A lifting arm's hook is to pick up jerrycans by the handle. It is welded under a Ø22 stainless shank, whose lower end is your datum; the load should hang on the shank's axis.

The handle is a bar up to 30 mm thick, with about 35 mm of free height beneath it. The operator steers the hook in from the side with one hand and must be able to let the can go without fiddling, so no latch.

Rated load is 50 kg, and it is proof-loaded at 25 % more. Bare hands and plastic handles touch it all day, and cans may leak cleaning agents. We build 25 a year.

A flat hook cut from 10 mm plate is enough, and the laser gives any outline free. Stainless 304 stands up to cleaning agents and welds to the shank.

The seat has a 17 mm radius about the shank's axis, so a 30 mm bar drops in and the load hangs straight. The mouth is as wide as the seat. From heel to tip the hook measures 28 mm, which passes through the 35 mm under a handle. About 41 mm is left between the tip and the sloping back above it for the bar to enter.

The back is 15 wide and stands 24.5 mm off the load's line. At proof load, 613 N x 24.5 mm over 375 mm³ gives 40 MPa, plus 4 of direct pull. The heel is 11 thick and the tip 7.

The neck is 16 wide and lies wholly on the Ø22 shank, with room for the weld. Tumbling rounds the edges for hands and handles.

CAD program (build123d, mm):

```python
"""Hook. Hangs from z = 0; the load lies on the axis."""

from build123d import *

HOOK_T, HOOK_DROP, HOOK_R, HOOK_W, HOOK_HEEL, HOOK_TIP, HOOK_BACK = 10, 75, 17, 15, 11, 7, 26  # 28 from heel to tip, and a mouth as wide as the seat

out, neck, tip = HOOK_R + HOOK_W, 8, -HOOK_R - HOOK_TIP
with BuildPart() as hook:
    with BuildSketch(Plane.XZ):
        with BuildLine():
            Polyline((HOOK_R, -HOOK_DROP), (HOOK_R, HOOK_BACK - HOOK_DROP), (-neck, -30), (-neck, 0), (neck, 0), (neck, -22), (out, HOOK_BACK + 9 - HOOK_DROP), (out, -HOOK_DROP))
            ThreePointArc((out, -HOOK_DROP), (0, -HOOK_DROP - HOOK_R - HOOK_HEEL), (tip, -HOOK_DROP))
            Line((tip, -HOOK_DROP), (-HOOK_R, -HOOK_DROP))
            ThreePointArc((-HOOK_R, -HOOK_DROP), (0, -HOOK_DROP - HOOK_R), (HOOK_R, -HOOK_DROP))
        make_face()
    extrude(amount=HOOK_T / 2, both=True)

result = hook.part
```
